- Job: the underside of a drone's left wing, outboard of its root seam.
- Datum: x from the fuselage's middle, y aft from the main spar's axis.
- Form: section 12% thick with 2.5% camber. Chord from y -105 to 271 at x 158, tapering straight to y -75 to 165 at x 1,610. A separate tip begins at x 1,540.
- Foam, ribs and a carbon box support it nearly everywhere, 0.55 mm under the outer form, glue included.
- It meets the upper skin at nose and tail.
- Aileron: x 741 to 1,479, hinged at y 127.
- Servo cover: 58 × 62 mm at about x 1,044, y 53.
- Boom: two 8 mm posts at x 576, y -50 and 150; a 22 × 30 mm plug at x 575, y 56.
- Outdoors, -10 to 45 °C. 60 a year.

The foam behind carries this skin, so it needs shape and a smooth face more than stiffness. Weight counts: at about 0.37 m², each extra 0.1 mm adds nearly 40 g. I form it from 0.5 mm ABS sheet over a tool. That leaves 0.47 mm of wall and 0.08 mm for glue. At 60 a year a simple forming tool pays, and a mould for so thin and long a shell would not.

A shallow shell open upward leaves the tool freely. It stops 0.09 mm short of the seam with the upper skin, so the two halves do not hold each other apart.

The router then trims the edges and cuts the openings. The aileron bay starts 5 mm ahead of the hinge and leaves 1.5 mm at each end. Servo cover and plug get 0.5 to 1 mm all round, and the posts get 9 mm holes. Rectangular openings have rounded corners, as a sharp one would start a crack.

The model, in build123d:

```python
"""Left lower wing skin."""

import math
from functools import cache
from typing import NamedTuple
from build123d import *

SEAM = 0.09  # each half skin stops this far short of its parting plane
WING_WALL = 0.47  # formed from 0.5 sheet
EDGE = 2 * (WING_WALL + SEAM)  # thickness of trailing edges


class Panel(NamedTuple):
    """A straight-tapered lifting surface: x along the span, y along the chord, z up from the chord."""
    span: tuple
    nose: tuple
    tail: tuple
    thick: float
    camber: float
    hinge: float  # y of the control surface's axis
    flap: tuple  # its ends
    link: float  # x of its pushrod

    def edges(self, x):
        t = (x - self.span[0]) / (self.span[1] - self.span[0])
        return [a + (b - a) * t for a, b in (self.nose, self.tail)]

    def point(self, u, edges, inset=0.0):
        """y and z on the section: u runs from -1 under the tail through 0 at the nose to 1."""
        def at(u):
            s, chord = u * u, edges[1] - edges[0]
            half = 5 * self.thick * chord * (0.2969 * abs(u) - 0.126 * s - 0.3516 * s**2 + 0.2843 * s**3 - 0.1036 * s**4)
            return complex(edges[0] + chord * s, 4 * self.camber * chord * s * (1 - s) * (1.3 - 0.6 * s) + (half + s * EDGE / 2) * math.copysign(1, u))
        way = at(u + 1e-4) - at(u - 1e-4)
        p = at(u) - 1j * inset * way / abs(way)
        return p.real, p.imag

    def height(self, x, y, side, inset=0.0):
        nose, tail = self.edges(x)
        return self.point(side * math.sqrt((y - nose) / (tail - nose)), (nose, tail), inset)[1]

    def profile(self, x, inset=0.0, upto=1.0, edges=None):
        """The closed outline at x, over that share of the chord."""
        return closed([(x, *self.point(math.sqrt(upto) * k / 18, edges or self.edges(x), inset)) for k in range(-18, 19)])

    def body(self, x0, x1, inset=0.0, upto=1.0):
        return Solid.make_loft([self.profile(x, inset, upto) for x in (x0, x1)], ruled=True)

    @property
    def axis(self):
        """The hinge line: x along it, from the pushrod's plane."""
        a, b = (Vector(x, self.hinge, (self.height(x, self.hinge, 1) + self.height(x, self.hinge, -1)) / 2) for x in self.flap)
        way = (b - a).normalized()
        return Location(Plane(a + way * (self.link - a.X), x_dir=way, z_dir=way.cross(Vector(0, 1, 0))))


ROOT_X, SKIN_END, TIP_X = 158, 1540, 1610
SKIN_START = ROOT_X + 0.2
WING = Panel((ROOT_X, TIP_X), (-105, -75), (271, 165), 0.12, 0.025, 127, (741, 1479), 1060)
WING_AT = Pos(0, -45, 394) * Rot(-1, 0, 0)
SHROUD = 5
FLAP_GAP = 1.5
LATCH_Y = -31
LATCH_L = 39
LATCH_W = 46
CABLE_WAY = (56, 8)
BOOM_PLUG = (22, 30, 10)
BOOM_SCREWS = (-95, 105)
POST_D = 8
SERVO_H = 15
PUSHROD = 65
COVER = (58, 62)
COVER_T = 2
COVER_AT = (-16, -9)
COVER_Z = -SERVO_H / 2 - 0.1  # its inner face
ROTOR_PITCH = 1150
BOOM_Z = 359
BOOM_X = ROTOR_PITCH / 2
CANT = 3  # each boom is rolled so that its rotors lean outward, which doubles their hold on the heading
BOOM_AT = Pos(BOOM_X, 0, BOOM_Z) * Rot(0, CANT, 0)
PYLON_D = 48
CUT, KEEP = Mode.SUBTRACT, Mode.INTERSECT
Z = Vector(0, 0, 1)


def spline(points):
    return Edge.make_spline([Vector(p) for p in points], parameters=list(range(len(points))))


def closed(points):
    """A spline and the line that closes it."""
    return Wire([spline(points), Edge.make_line(points[-1], points[0])])


def facing(at, way):
    return Location(Plane(Vector(at), z_dir=way))


def skin_line(x, side, inset=0.0):
    """One face of the wing's section, from nose to tail."""
    edges = WING.edges(x)
    points = [WING.point(side * k / 24, edges, inset) for k in range(25)]
    return [Vector(x, y if k < 24 else edges[1], z * (k > 0) + side * SEAM * (1 - k / 24) ** 8) for k, (y, z) in enumerate(points)]


def servo_place(panel):
    """The servo lies on its cover, flush with the underside, one pushrod ahead of the hinge."""
    line = Plane(panel.axis)
    y = panel.hinge - PUSHROD
    for _ in range(6):
        x, mid = panel.link + COVER_AT[0], y + COVER_AT[1]
        slope = math.atan((panel.height(x, mid + 25, -1) - panel.height(x, mid - 25, -1)) / 50)
        z = panel.height(x, mid, -1) + (COVER_T - COVER_Z) / math.cos(slope) - COVER_AT[1] * math.tan(slope) - line.origin.Z
        y = panel.hinge - math.sqrt(PUSHROD**2 - z**2)
    lean = math.degrees(math.asin(-z / PUSHROD))
    at = panel.axis * Rot(lean, 0, 0) * Pos(0, -PUSHROD, 0)
    return at * Rot(math.degrees(slope) - lean, 0, 0), at


WING_SERVO_AT, WING_LINK_AT = servo_place(WING)  # the case; the arm, square to the pushrod
BOOM_SCREW_AT = [WING_AT.inverse() * BOOM_AT * facing((0, y, 0), -Z) for y in BOOM_SCREWS]
BOOM_HOLES = [(at * Pos(0, 0, -PYLON_D / 2)).position for at in BOOM_SCREW_AT]


def skin_plan(side):
    """The skin seen from above, as the router trims it."""
    x0, x1 = ROOT_X, SKIN_END
    with BuildSketch() as s:
        Polygon((x0 - 5, -120), (x1 + 5, -120), (x1 + 5, WING.edges(x1 + 5)[1] - 0.2), (x0 - 5, WING.edges(x0 - 5)[1] - 0.2), align=None)
        with Locations((sum(WING.flap) / 2, WING.hinge - SHROUD + 100)):
            RectangleRounded(WING.flap[1] - WING.flap[0] + 2 * FLAP_GAP, 200, 2.2, mode=CUT)
        if side > 0:
            with Locations((ROOT_X, LATCH_Y + 0.1)):
                RectangleRounded(2 * LATCH_L + 2, LATCH_W + 1.6, 2.2, mode=CUT)
        else:
            middle = (WING_SERVO_AT * Pos(*COVER_AT, COVER_Z - COVER_T)).position
            with Locations((middle.X, middle.Y)):
                RectangleRounded(COVER[0] + 1, COVER[1] + 1, 3.5, mode=CUT)
            with Locations(*[(at.X, at.Y) for at in BOOM_HOLES]):
                Circle((POST_D + 1) / 2, mode=CUT)
            with Locations((BOOM_X, CABLE_WAY[0])):
                RectangleRounded(BOOM_PLUG[0] + 2, BOOM_PLUG[1] + 2, 2.5, mode=CUT)
    return s.sketch.face()


@cache
def wing_skin(side):
    wires = []
    for x in (SKIN_START + (SKIN_END - SKIN_START) * k / 5 for k in range(6)):
        outer, inner = skin_line(x, side), skin_line(x, side, WING_WALL)
        wires.append(Wire([spline(outer), Edge.make_line(outer[-1], inner[-1]), spline(inner[::-1]), Edge.make_line(inner[0], outer[0])]))
    with BuildPart() as p:
        add(Solid.make_loft(wires))
        extrude(Pos(0, 0, -50) * skin_plan(side), 100, dir=Z, clean=False, mode=KEEP)
    return p.part


result = wing_skin(-1)
```
